A mower is charged through two of its wheel axles, and this piece picks up the current at the axle's inner end: 2 A at 29.4 V. The axle turns at 33 rpm while mowing, with the contact still pressed on it.

Take the fixing hole in the chassis as datum, in mm. The axle's end face stands upright, 8 away from the hole; the axle's centre is 14.5 above the boss that the piece sits on. The boss takes a 3.5 mm screw. Fences on either side of it stand 12.3 apart. A silver-graphite contact rivet takes the wear: 4 mm shank, head 1.5 high toward the axle. It also holds the lead's terminal.

Keep 5 to 10 N on the contact, with a few tenths of a millimetre of axle play. The space is dry. 10,000 a year.

The piece must conduct and spring at once, so I choose phosphor bronze strip, 0.4 mm thick and 12 mm wide. A progressive die pierces, blanks and bends it in one pass.

It is an L. The foot lies on the boss, with a 3.8 mm hole for the screw; the fences stop it turning as the screw is driven. The leaf rises 6.3 mm from the hole and has a 4.1 mm hole for the rivet, level with the axle's centre. That leaves just the rivet's 1.5 mm head between leaf and axle.

The leaf is formed leaning toward the axle, which pushes it upright by about 1.6 mm. The 3 mm of foot between the screw's head and the bend gives as well as the leaf, so the stiffness is 110,000 × 0.064 / (14.3³ / 3 + 3 × 14.3²) = 4.4 N/mm, and the contact gets about 7 N. A play of 0.3 mm changes that by only 1.3 N. The stress at the bend is about 7 × 14.3 / 0.32 = 310 MPa, within reach of hard-rolled bronze.

The model, in build123d:

```python
"""Contact spring, drawn as it sits, with its leaf upright. It is made with a wider angle: the free leaf leans 1.6 mm toward the axle at the rivet, and so presses the rivet on the axle's end."""

import math
from build123d import *

AXLE_Z = 87
TUB_Z = 60
BOSS_Z = TUB_Z + 12.5
IDLER_END = 83
CONTACT_T, CONTACT_W, CONTACT_Y, CONTACT_H, CONTACT_HEAD = 0.4, 12, 75, 21, 1.5


def bend_radius(thick):
    return max(1, thick)


def bent_strip(corners, thick, width):
    """A strip along y whose middle line runs through (x, z) corners."""
    with BuildPart() as p:
        with BuildSketch(Plane.XZ):
            with BuildLine():
                FilletPolyline(*corners, radius=bend_radius(thick) + thick / 2)
            trace(line_width=thick)
        extrude(amount=width / 2, both=True)
        fillet(p.edges().filter_by(lambda e: any(math.dist((e.center().X, e.center().Z), end) < 0.01 for end in (corners[0], corners[-1]))), STRIP_CORNER)
    return p.part


STRIP_CORNER = 2
LEAF_Y, FOOT_END = IDLER_END - CONTACT_HEAD, 5
CONTACT_LINE = [(-FOOT_END, CONTACT_T / 2), (LEAF_Y - CONTACT_Y - CONTACT_T / 2, CONTACT_T / 2), (LEAF_Y - CONTACT_Y - CONTACT_T / 2, CONTACT_H)]
RIVET_D = 4
CONTACT_PUNCHED = [(3.8, 0, FOOT_END, 0), (RIVET_D + 0.1, -1, BOSS_Z + CONTACT_H - AXLE_Z, 0)]
corners = CONTACT_LINE
thick = CONTACT_T
width = CONTACT_W
holes = CONTACT_PUNCHED

with BuildPart() as p:
    add(bent_strip(corners, thick, width))
    for d, end, distance, y in holes:
        start, toward_bend = (Vector(x, y, z) for x, z in (corners[end], corners[-2 if end else 1]))
        way = (toward_bend - start).normalized()
        with Locations(Plane(start + way * distance, z_dir=(way.Z, 0, -way.X))):
            Cylinder(d / 2, 2 * thick, mode=Mode.SUBTRACT)

result = p.part
```
